Each hand plane has two moulded grips, and each grip is pulled down by a steel rod. This nut does the pulling. At two per plane, 40,000 are needed a year.

Datum: the seat in the grip.

- The rod is M6 x 1 and stands 9 mm above the seat.
- The seat is the floor of a bore 14.3 mm across, with a 1.5 mm corner radius. The rod's hole in it is 6.8 mm wide.
- The bore opens at the grip's surface a little over 18 mm above the seat. The hand rests there, so nothing may stand out and the bore should be nearly filled.
- A hard push on the plane puts 370 N into one rod. The grip is brittle.
- Users tighten it with the flat screwdriver that fits M6 slotted screws.
- Damp hands touch it daily.

Skin touches the top of this nut, so I choose brass C360: it does not rust, and it turns and taps quickly from 14 mm bar.

It is 18 mm long and fills the bore to just under the surface. The thread is blind, so the palm meets a closed top with only a slot in it. The hole is 13 mm deep, which gives the rod its 9 mm of thread, one and a half diameters, with room for the tap to run out.

The slot is 1.6 mm wide and deep, as on M6 slotted screws. The lower edge has a 1.5 mm radius to match the bore's corner, so the nut sits on its flat face and does not wedge the brittle grip apart. That face bears on a ring from 6.8 to 11 mm, about 59 mm2, so 370 N gives 6.3 MPa.

The model, in OpenSCAD:

```openscad
// Grip nut.

$fn = 96;

M6 = 6;
SLOT_W = 1.6;  // as in ISO 1207 M6, so that one screwdriver fits
SLOT_DEPTH = 1.6;
TAP_LEAD = 1.5;  // the thread ends so many pitches from the hole's floor
TAP_CHAMFER = 2.5;  // the tap goes so many pitches past the tip of the rod
ENGAGE = 9;  // length of the rod's thread in the nut
HOLE_DEPTH = ENGAGE + TAP_CHAMFER + TAP_LEAD;
NUT_D = 14;
NUT_L = 18;
NUT_EDGE = 0.5;
NUT_SEAT_R = 1.5;

eps = 0.01;

// Points of a quarter circle, counterclockwise from the angle start
function quarter(centre, r, start) = [
    for (i = [0 : $fn / 4])
        let (a = start + i * 360 / $fn)
            centre + r * [cos(a), sin(a)]
];

module body() {
    rotate_extrude()
        polygon(concat(
            [[0, 0]],
            quarter([NUT_D / 2 - NUT_SEAT_R, NUT_SEAT_R], NUT_SEAT_R, -90),
            quarter([NUT_D / 2 - NUT_EDGE, NUT_L - NUT_EDGE], NUT_EDGE, 0),
            [[0, NUT_L]]
        ));
}

difference() {
    body();

    // threaded hole
    translate([0, 0, -eps])
        cylinder(d = M6, h = HOLE_DEPTH + eps);

    // screwdriver slot
    translate([-10, -SLOT_W / 2, NUT_L - SLOT_DEPTH])
        cube([20, SLOT_W, SLOT_DEPTH + eps]);
}
```
